A guide roller at each corner of a pallet shuttle runs against the rail's web and takes up to 900 N sideways when the crane accelerates. Its 6202 bearing has a 15 mm bore, is 11 mm wide and has an inner ring 21 mm across; the bearing's lower face must stand 30 mm above an 8 mm steel plate, which has a 12 mm reamed hole. An M8 bolt from below, with a washer 21 mm across and 4 mm thick under its head and another under its nut, clamps plate, support and bearing together. Design the support between plate and bearing, for 800 a year.

All the diameters share one axis, so the post is turned from C45 bar with a 9 mm hole for the bolt. A 12 mm spigot centres it in the plate. The spigot is 7 mm long, 1 mm short of the plate's thickness, so the bolt clamps the plate and not the spigot.

The load acts 35.5 mm above the plate: 900 N gives 32 Nm there. A foot 24 mm across spreads that over the plate and sees about 24 MPa.

Above 20 mm the post narrows to 20 mm, so that its shoulder touches only the bearing's inner ring. The 15 mm seat is 10.8 mm long, 0.2 mm less than the bearing, so the nut's washer presses on the ring.

CAD program (FreeCAD, mm):

```python
"""Roller post."""

import FreeCAD as App
import Part
from FreeCAD import Vector

CORNER_T = 8
FIT = 0.03  # clearance of spigots and seats, off the shaft
ROLLER_Z = 60
POST_D, POST_SEAT = 15, 11  # bore and width of the roller's 6202
POST_SPIGOT = 12  # of a roller post, in its corner plate
FLOOR_Z = 17
FLOOR_T = 5
BASE_Z = FLOOR_Z + FLOOR_T
CLEAR = {3: 3.4, 4: 4.5, 5: 5.5, 6: 6.6, 8: 9, 10: 11, 12: 13.5}


def turn(profile):
    """Revolves (radius, height) points about Z."""
    points = [Vector(r, 0, z) for r, z in profile]
    face = Part.Face(Part.makePolygon(points + points[:1]))
    return face.revolve(Vector(0, 0, 0), Vector(0, 0, 1), 360)


def post_profile(foot, foot_h, height, spigot_l=0):
    """A hollow post that carries a 6202 bearing at that height."""
    seat, top, spigot = (POST_D - FIT) / 2, height + POST_SEAT - 0.2, (POST_SPIGOT - FIT) / 2
    below = [(spigot - 0.5, -spigot_l), (spigot, 0.5 - spigot_l), (spigot, 0)] if spigot_l else []
    return [(CLEAR[8] / 2, -spigot_l), *below, (foot / 2, 0), (foot / 2, foot_h - 0.5), (foot / 2 - 0.5, foot_h), (10, foot_h), (10, height), (seat, height),
            (seat, top - 0.5), (seat - 0.5, top), (CLEAR[8] / 2, top)]


ROLLER_POST_PROFILE = post_profile(24, 20, ROLLER_Z - BASE_Z - CORNER_T, CORNER_T - 1)

post = turn(ROLLER_POST_PROFILE)

result = post
Part.show(result)
```
